We need the guard that takes the hit when a 1 kg toy truck runs into a wall at 2.9 m/s. Measure from the floor midway between the axles: x right, y forward, z up.

The chassis offers four round bosses that end at z = 86, at x = ±21, y = 88 and 106. Each has a 2.1 mm pilot hole, 8.7 mm deep. The chassis underside climbs forward from z = 86.6 at y = 82.

Keep clear of these:
- the struts, outside x = ±36 at y = 88;
- the front axle's top pivot, 11 mm across at x = 0, y = 95, which rises to z = 80;
- the wishbone that runs back from this pivot, within x = ±9 at y = 82, where it rises to z = 76;
- the axle housing, which rises to z = 69, and to z = 73 outside x = ±28;
- the front wheels, outside x = ±52 and back from y = 145.

The body's nose ends at y = 171, between z = 95 and 104, and must not touch the wall first. Indoor use, 30,000 a year.

The guard has to give and come back, 4.2 J at a time (½ x 1 x 2.9²), so I mould it in PP, which bends where a stiffer plastic could crack. It is an open-bottomed shell with 1.5 mm walls, and all its walls draft along z, so the mould needs no slides.

A neck about 55 mm wide passes between the struts. Ahead of the wheels it spreads to about 139 mm, and its tip at y = 192 stands 21 mm in front of the nose. Two upright horns reach z = 108 and a block between them z = 103, so a table edge also meets the guard before the nose.

Two lengthwise ribs at x = ±14.5 stiffen the neck and leave room between them for the rising pivot. Over the axle the lower rim steps up to z = 72 and then to z = 81. At each boss a seat bridges from rib to side wall and makes the top 4 mm thick, so a 12 mm screw from below still has 8 mm in the boss.

The model, in CadQuery:

```python
"""Front guard."""

import math
import cadquery as cq

WALL = 1.5
CLEAR_D = 2.9
SIDES = (-1, 1)
BULKHEAD_Y = 88
GUARD_SCREWS, GUARD_SEAT, GUARD_RIB_X = [(x * 21, y) for x in SIDES for y in (BULKHEAD_Y, 106)], 82, 14.5
GUARD_TOP, GUARD_BOTTOM, GUARD_TIP = 86, 66, 192
GUARD_PLAN = [(28, 82, 4), (28, 152, 4), (42, 166, 4), (68, 156, 3), (70, 170, 4), (42, GUARD_TIP, 8)]
GUARD_RIM = [(70, 81), (88, 81), (104, 72), (146, 72), (154, GUARD_BOTTOM), (230, GUARD_BOTTOM)]


def rect(u0, u1, v0, v1, radius=0):
    return [(u0, v0, radius), (u1, v0, radius), (u1, v1, radius), (u0, v1, radius)]


def handed(corners, hand):
    return [(hand * c[0], *c[1:]) for c in corners]


def symmetric(half):
    return half + handed(half, -1)[::-1]


def inset(corners, by):
    """The outline moved inward by one distance."""
    count = len(corners)
    points = [cq.Vector(c[0], c[1], 0) for c in corners]
    turn = math.copysign(1, sum(points[k - 1].cross(points[k]).z for k in range(count)))
    ways = [(points[(k + 1) % count] - points[k]).normalized() for k in range(count)]
    moved = []
    for k, (_, _, radius) in enumerate(corners):
        bend = turn * ways[k - 1].cross(ways[k]).z
        point = points[k] + (ways[k] - ways[k - 1]) * (by / bend)
        moved.append((point.x, point.y, radius and max(radius - math.copysign(1, bend) * by, 0.3)))
    return moved


def outline(corners, z):
    """A closed wire at height z through corners (x, y, radius)."""
    points, stops = [cq.Vector(c[0], c[1], z) for c in corners], []
    for k, ((_, _, radius), point) in enumerate(zip(corners, points)):
        if radius:
            back, on = (points[k - 1] - point).normalized(), (points[(k + 1) % len(points)] - point).normalized()
            half = back.getAngle(on) / 2
            leg, sag = radius / math.tan(half), radius / math.sin(half) - radius
            stops.append((point + back * leg, point + (back + on).normalized() * sag, point + on * leg))
        else:
            stops.append((point,))
    edges = []
    for stop, following in zip(stops, stops[1:] + stops[:1]):
        if len(stop) == 3:
            edges.append(cq.Edge.makeThreePointArc(*stop))
        edges.append(cq.Edge.makeLine(stop[-1], following[0]))
    return cq.Wire.assembleEdges(edges)


def stack(levels):
    """A ruled loft through (level, outline) pairs."""
    return cq.Workplane(obj=cq.Solid.makeLoft([outline(corners, z) for z, corners in levels], True))


def pad(corners, start, end, draft, true_at=None):
    """A drafted extrusion that narrows from start to end; the outline holds at true_at, or at start."""
    slope = math.copysign(1, end - start) * math.tan(math.radians(draft))
    true_at = start if true_at is None else true_at
    return stack([(level, inset(corners, (level - true_at) * slope)) for level in (start, end)])


def above(profile, top=220):
    return [*profile, (profile[-1][0], top), (profile[0][0], top)]


def guard_body(t):
    body = pad(inset(symmetric(GUARD_PLAN), t), GUARD_BOTTOM - 2 - t, GUARD_TOP - t, 4, true_at=GUARD_BOTTOM)
    body = body.union(pad(inset(rect(-30, 30, 177, 184.5, 2), t), GUARD_TOP - 4, 103 - t, 3))
    for side in SIDES:
        horn = [(GUARD_TOP - 5, rect(22, 36, 173, 190, 3)), (108 - t, rect(23.5, 33.5, 174.5, 185, 3))]
        body = body.union(stack([(z, handed(inset(corners, t), side)) for z, corners in horn]))
    return body


# the wall between a skin and the same skin set in by one wall
guard = guard_body(0).cut(guard_body(WALL))

for side in SIDES:
    x = side * GUARD_RIB_X
    guard = guard.union(
        pad(rect(x - 0.5, x + 0.5, 84, 172), GUARD_TOP - WALL / 2, GUARD_RIM[2][1] + 0.1, 0.6, true_at=GUARD_RIM[2][1])
    )

for x, y in GUARD_SCREWS:  # seats that bridge from rib to flange
    seat = handed(rect(GUARD_RIB_X, 26, y - 3.4, y + 3.4), math.copysign(1, x))
    guard = guard.union(pad(seat, GUARD_TOP - WALL / 2, GUARD_SEAT, 2))

guard = guard.intersect(cq.Workplane("YZ").polyline(above(GUARD_RIM)).close().extrude(100, both=True))

guard = guard.cut(
    cq.Workplane("XY", origin=(0, 0, GUARD_SEAT - 1))
    .pushPoints(GUARD_SCREWS)
    .circle(CLEAR_D / 2)
    .extrude(GUARD_TOP - GUARD_SEAT + 2)
)

result = guard
```
